- Forms the lower end of a robot's leg and carries the pitch axis of its ankle.
- Datum: the point where pitch axis (y) and roll axis (x) cross; z up the leg.
- Leg tube: carbon octagon, 35 mm across flats outside and 32 mm inside, starting at z = 28.
- Between the bearings sits a cross piece that takes up 24 mm along y, shims included. Its 6 mm pins run in two flanged bearings, 6 × 13 × 5 mm, flange 15 × 1.1 mm, with the flanges toward the cross.
- The foot's bearing blocks reach x = ±25 and z = 9.5. The leg tilts 30 degrees over them, fore and aft.
- Peak load 1.8 kN down the leg, when leg thrust and both ankle rods act together.
- Indoors; four a year.

The tilt sets the shape. At 30 degrees the corner of a foot block comes up to 9.5 cos 30° + 25 sin 30° = 20.7 mm in the yoke's own frame, so the floor between the ears lies at 21 mm. That is only 0.3 mm clear, but it keeps the ankle short.

Each ear is 7 mm thick and takes half the load. Of the 3.9 mm of bearing behind its flange, the seat's 0.5 mm lead-in leaves 3.4 mm in contact: 900 / (13 × 3.4) = 20 MPa, which sintered PA12 can take as a peak. Both seats run right through, so one reamer cuts them in line.

Above the floor a 44 mm collar bears on the tube's end and takes the thrust. An octagonal plug, 31.8 mm across flats and 40 mm long, is bonded inside: it carries twist by its shape and tension by the glue. A 22 mm bore lightens it. Powder printing makes ears, collar and plug in one piece without supports.

The model, in build123d:

```python
"""Ankle yoke. Bonded into the tube; its ears carry the pitch bearings."""

import math
from build123d import *

LEAD = 0.5  # lead-in at seats and shaft ends
SLIP = 0.2
SNUG = 0.03
BEARINGS = {  # ISO 15: bore, outside, width
    "608": (8, 22, 7), "684": (4, 9, 4), "F686": (6, 13, 5), "687": (7, 14, 5), "688": (8, 16, 5),
    "6002": (15, 32, 9), "6801": (12, 21, 5), "6802": (15, 24, 5), "6804": (20, 32, 7),
    "6806": (30, 42, 7), "6807": (35, 47, 7), "6810": (50, 65, 7)}
BEARING_FLANGE = {"F686": (15, 1.1)}
TUBE = 35
TUBE_WALL = 1.5
TUBE_FROM = 28
YOKE_D, YOKE_FLOOR, YOKE_GAP, YOKE_EAR, YOKE_PLUG = 44, 21, 24, (19, 10.5), 40
CENTRE = ((0, 0),)


def post(d, z0, z1, at=CENTRE, on=Plane.XY, mode=Mode.ADD):
    with Locations(on), Locations(*[(x, y, (z0 + z1) / 2) for x, y in at]):
        Cylinder(d / 2, abs(z1 - z0), mode=mode)


def bore(d, z0, z1, at=CENTRE, on=Plane.XY):
    post(d, z0, z1, at, on, Mode.SUBTRACT)


def sink(d, mouth, depth, at=CENTRE, on=Plane.XY):
    """A 90 degree countersink, d across at its mouth; depth has the sign of the way in."""
    radii = (d / 2, d / 2 - abs(depth))[::1 if depth > 0 else -1]
    with Locations(on), Locations(*[(x, y, mouth + depth / 2) for x, y in at]):
        Cone(*radii, abs(depth), mode=Mode.SUBTRACT)


def seat(d, mouth, floor, at=CENTRE, on=Plane.XY):
    """A bore with a lead-in."""
    bore(d, mouth, floor, at, on)
    sink(d + 2 * LEAD, mouth, math.copysign(LEAD, floor - mouth), at, on)


def flanged_seat(size, mouth, end, at=CENTRE, on=Plane.XY):
    """A seat that runs through, so that it can be reamed in line with its fellow; the flange lies in a recess."""
    (d, thick), way = BEARING_FLANGE[size], math.copysign(1, end - mouth)
    bore(d + 2 * SLIP, mouth, mouth + way * thick, at, on)
    seat(BEARINGS[size][1] - SNUG, mouth + way * thick, end, at, on)


def slab(sketch, z0, z1, on=Plane.XY, mode=Mode.ADD):
    extrude(on.offset(min(z0, z1)) * sketch, abs(z1 - z0), dir=on.z_dir, mode=mode)


def block(x, y, z, mode=Mode.ADD):
    with Locations(tuple(sum(span) / 2 for span in (x, y, z))):
        Box(*(abs(b - a) for a, b in (x, y, z)), mode=mode)


def notch(x, y, z):
    block(x, y, z, Mode.SUBTRACT)


def outline(points, radius=0):
    area = sum(a[0] * b[1] - a[1] * b[0] for a, b in zip(points, [*points[1:], points[0]]))
    with BuildSketch() as s:
        Polygon(*points[::1 if area > 0 else -1], align=None)
        if radius:
            fillet(s.vertices(), radius)
    return s.sketch


def polygon(across_flats, sides, at=CENTRE):
    with BuildSketch() as s, Locations(*at):
        RegularPolygon(across_flats / 2, sides, major_radius=False, rotation=180 / sides)
    return s.sketch


def turned(profile):
    """A body of revolution about z from (diameter, z) corners."""
    revolve(Plane.XZ * outline([(d / 2, z) for d, z in profile]), Axis.Z)


def stepped(steps, inside=0, lead=0.3):
    """The corners of a shaft from (diameter, from, to) steps, each outer edge broken by lead."""
    points = [(inside, steps[0][1])]
    for k, (d, z0, z1) in enumerate(steps):
        below, above = steps[k - 1][0] if k else 0, steps[k + 1][0] if k + 1 < len(steps) else 0
        broken = z1 - z0 > 2
        points += [(d - 2 * lead, z0), (d, z0 + lead)] if broken and below < d else [(d, z0)]
        points += [(d, z1 - lead), (d - 2 * lead, z1)] if broken and above < d else [(d, z1)]
    return points + [(inside, steps[-1][2])]


outer, r = YOKE_EAR
with BuildPart() as p:
    slab(outline([(-r, 0), (r, 0), (17, YOKE_FLOOR), (-17, YOKE_FLOOR)]), -outer, outer, Plane.XZ)
    post(2 * r, -outer, outer, on=Plane.XZ)
    post(YOKE_D - 2, -r, YOKE_FLOOR, mode=Mode.INTERSECT)
    notch((-YOKE_D, YOKE_D), (-YOKE_GAP / 2, YOKE_GAP / 2), (-r, YOKE_FLOOR))
    turned(stepped([(YOKE_D, YOKE_FLOOR, TUBE_FROM)], lead=1))
    slab(polygon(TUBE - 2 * TUBE_WALL - SLIP, 8), TUBE_FROM, TUBE_FROM + YOKE_PLUG)
    chamfer(p.edges().group_by(Axis.Z)[-1], 1)
    bore(22, TUBE_FROM + 2, TUBE_FROM + YOKE_PLUG)
    for s in (1, -1):
        flanged_seat("F686", s * YOKE_GAP / 2, s * YOKE_D / 2, on=Plane.XZ)

result = p.part
```
